- Supports a coated optical fibre under a clamp. It must suit 0.25 mm coating and 0.9 mm buffer; the user changes between them by hand, without tools or loose spares.
- Datum: middle of the carrying stage, on the fibre's axis; x along the fibre.
- Stage: 16 long, with a slot 5.12 wide along x, open at both ends. Its floor is 3 below the axis. A 3 mm magnet lies 0.1 under the floor at x 4.5.
- The fibre's axis must be at the same height for both sizes.
- Clamp: rubber pad 14 x 4 from above, on a lid 14.8 long.
- Toward the joint, a ceramic block comes within 13 of the stage's middle; the stage then moves up to 3 nearer.
- Pull along the fibre: up to 2.5 N.
- Quantity: 3,000 a year, two per instrument.

One piece with two working faces answers the change: it is lifted out, turned over and put back. The faces are 3 mm apart, so whichever is up lies level with the fibre's axis.

Each has a 90° groove that holds its fibre's axis level with the rim: 0.18 deep for 0.25 mm and 0.64 for 0.9 mm. The upper half of the fibre stands proud for the pad to press on.

Cheeks at both ends rise 1.5 mm from each face. The lower pair hooks over the ends of the stage with 0.05 of play and takes the 2.5 N pull. The upper pair is notched to a wide vee that leads the fibre in. Over the cheeks it is 19 mm long, so it stays 0.5 clear of the ceramic block at full feed.

It has to be steel for the magnet: free-cutting steel, milled in one set-up per face, then nickel plated. The body is 5 mm wide, 0.12 less than the slot.

CAD program (OpenSCAD, mm):

```openscad
// Fibre seat. One face is grooved for 0.25 coating, the other for 0.9 buffer;
// it is turned over by hand. The notches in its cheeks lead the fibre in.

$fn = 96;

SIDES = [1, -1];  // outward from the upper face, from the lower face
STAGE_L = 16;
SEAT = [19, 5, 3];
SEAT_CHEEK = 1.5;
COATINGS = [0.25, 0.9];

eps = 0.01;

// Of a 90 degree groove that holds the fibre's axis level with its rim.
function groove_depth(coating) = coating / 2 / sin(45);

length = SEAT[0];
w = SEAT[1];
t = SEAT[2];
up = SEAT_CHEEK;

module stage(face, way) {
    translate([0, 0, face + way * (up + eps) / 2])
        cube([STAGE_L + 0.1, 2 * w, up + eps], center = true);
}

module groove(coating, face, way) {
    deep = groove_depth(coating);
    rise = up + eps;
    rotate([90, 0, 90])
        linear_extrude(height = 2 * length, center = true)
            polygon([
                [0, face - way * deep],
                [deep + rise, face + way * rise],
                [-deep - rise, face + way * rise],
            ]);
}

difference() {
    translate([0, 0, -t / 2])
        cube([length, w, t + 2 * up], center = true);
    for (i = [0, 1]) {
        face = [0, -t][i];
        stage(face, SIDES[i]);
        groove(COATINGS[i], face, SIDES[i]);
    }
}
```
